- Keeps a thermal camera in the barrel of a sealed turret.
- Datum: floor of a recess in the barrel's front, 123.2 mm across and 5 mm deep. Six M3 threads lie in that floor on a 115 mm circle.
- The camera's lens body is just under 108 mm across, and its front face is level with the datum. It must be pressed back onto its seat.
- The lens opening, a 100 mm thread, must stay free.
- Loads: a 1.3 kg camera, plus 0.07 bar of gas behind it, about 64 N.
- Nothing should stand proud of the barrel.
- Exposed to sun, salt and rain; a seal on the lens body keeps water out.
- 40 a year.

Lens and recess floor are level, so a flat ring might land on the barrel and leave the lens loose. The bezel's inner land, 107.85 mm across, therefore stands 0.2 mm proud of its rim. The screws bring it onto the lens first.

The ring is turned from 6061 tube, 123 mm outside and 5 mm thick, which brings it flush with the barrel. Its 104 mm bore stays clear of the 100 mm opening and still covers the lens body by 1.9 mm all round.

Six M3 screws share the 64 N and, when the camera looks down, its own 13 N: about 13 N each. Their heads are sunk 3.1 mm, just below the face. The edges of the counterbores are broken 0.3 mm, as hands touch them, and the ring is painted.

CAD program (FreeCAD, mm):

```python
"""Thermal bezel. z points out of the barrel along its axis; the datum, the recess's floor, lies at z = 219, and the barrel's face at z = 224."""

import math

import FreeCAD as App
import Part
from FreeCAD import Vector

EDGE = 0.5  # lead-in on turned and bored edges
BREAK = 0.3  # on the cut edges that a hand meets
MILLED_PLAY = 0.075
NIP = 0.2  # a clamp meets what it holds this much before its own rim lands
BARREL_FACE = 224
BEZEL_D, BEZEL_BORE, BEZEL_T = 123, 104, 5
LENS_D = 108
CLEARANCE = {3: 3.4, 4: 4.5, 5: 5.5, 6: 6.6, 8: 9}
DOWN = Vector(0, 0, -1)


def ring(count, d, z=0, start=0):
    """Places on a bolt circle."""
    angles = [math.radians(start + 360 * k / count) for k in range(count)]
    return [Vector(d / 2 * math.cos(a), d / 2 * math.sin(a), z) for a in angles]


def lifted(places, by):
    return [p + Vector(0, 0, by) for p in places]


def make_holes(piece, places, d, depth, sink):
    """Cuts a set of counterbored through holes in a piece."""
    sink_d, sink_depth = sink
    for p in places:
        piece = piece.cut(Part.makeCylinder(d / 2, depth, p, DOWN))
        piece = piece.cut(Part.makeCylinder(sink_d / 2, sink_depth, p, DOWN))
    return piece


def break_mouths(piece, places, mouth_d):
    """Chamfers the mouths of a set of holes in a flat face of a piece."""
    for p in places:
        piece = piece.cut(Part.makeCone(mouth_d / 2 + BREAK, mouth_d / 2 - BREAK, 2 * BREAK, p, DOWN))
    return piece


BEZEL_SPOTS = ring(6, 115, BARREL_FACE - BEZEL_T, 30)
BEZEL_HOLES = lifted(BEZEL_SPOTS, BEZEL_T)
BEZEL_SINK = (5.9, 3.1)


def thermal_bezel_section():
    seat, land = BARREL_FACE - BEZEL_T, LENS_D / 2 - MILLED_PLAY
    bore, rim = BEZEL_BORE / 2, BEZEL_D / 2
    corners = [
        (bore, BARREL_FACE - EDGE),
        (bore + EDGE, BARREL_FACE),
        (rim - 0.3, BARREL_FACE),
        (rim, BARREL_FACE - 0.3),
        (rim, seat + NIP + EDGE),
        (rim - EDGE, seat + NIP),
        (land, seat + NIP),
        (land, seat),
        (bore, seat),
    ]
    points = [Vector(r, 0, z) for r, z in corners]
    return Part.Face(Part.makePolygon(points + points[:1]))


bezel = thermal_bezel_section().revolve(Vector(0, 0, 0), Vector(0, 0, 1), 360)
bezel = make_holes(bezel, BEZEL_HOLES, CLEARANCE[3], BEZEL_T, BEZEL_SINK)
bezel = break_mouths(bezel, BEZEL_HOLES, BEZEL_SINK[0])

result = bezel.removeSplitter()
Part.show(result)
```
